A hydraulic cylinder pushes the mast of a reach truck out and pulls it back. Its rod eye is held between two of these parts on the mast's foot plate.

- Datum: top face of the foot plate. The pin's axis lies 64.6 mm above it, parallel to it and square to the stroke.
- Pin: 25 mm diameter, in line through both parts; a tap fit in one, sliding in the other.
- The eye is 30 mm wide and 50 mm in diameter; allow 0.5 mm on each side.
- The cylinder has a 50 mm bore and its relief valve opens at 190 bar: 37.3 kN in all, 18.7 kN on each part, along the foot plate.
- The load reverses with every pallet.
- Quantity: 240 a year.

The force runs parallel to the foot plate, so each lug is a short cantilever standing on it. At its root the moment is 18,700 × 64.6 = 1.21 kN m. I make it 56 mm long in the direction of the stroke and 15.88 mm thick, which gives 8,300 mm³ and 146 MPa. S355 takes this peak with room to spare.

The load reverses, so the weld at the foot must last as well. It would not last long at full pressure on every pallet, but that reaches the lugs only when something blocks the mast. Otherwise they hold the mast and its load, 3.0 t together. The truck's hardest stop, at 2.05 m/s², puts 6.1 kN on the two lugs, or 3.1 kN on each. With an 8 mm fillet all round, that is 18 MPa in the weld's throat, or a range of 37 MPa when it reverses. At FAT 36 the weld takes some 1.8 million such stops, and daily work is gentler.

Around the 25 mm hole 15.5 mm of steel remains at the sides and above. The pin presses the hole with 18,700 / (25 × 15.88) = 47 MPa. The top corners are rounded at 26 mm, roughly following the eye, and the foot is straight and square for a fillet weld all round.

The blank is cut by plasma. Welding would pull two finished holes out of line, so the blank's hole is cut at only 22 mm, and is bored and reamed to the 25 mm of the model through both lugs together afterwards.

The model, in FreeCAD:

```python
"""Mast lug."""

import FreeCAD as App
import Part
from FreeCAD import Vector

T16 = 15.88
T25 = 25.4
BELLY_Z = 75
FOOT_TOP = BELLY_Z + T25
REACH_Z = 165
PIN_D = 25
RIGHT = Vector(1, 0, 0)


def lug(foot):
    top = REACH_Z - foot
    plate = Part.makeBox(T16, 56, top + 28, Vector(0, -28, 0))
    corners = [e for e in plate.Edges
               if e.CenterOfMass.z > top + 27 and abs(e.CenterOfMass.y) > 27]
    plate = plate.makeFillet(26, corners)
    pin = Part.makeCylinder(PIN_D / 2, T16 + 2, Vector(-1, 0, top), RIGHT)
    return plate.cut(pin)


def make_mast_lug():
    return lug(FOOT_TOP)


result = make_mast_lug()
Part.show(result)
```
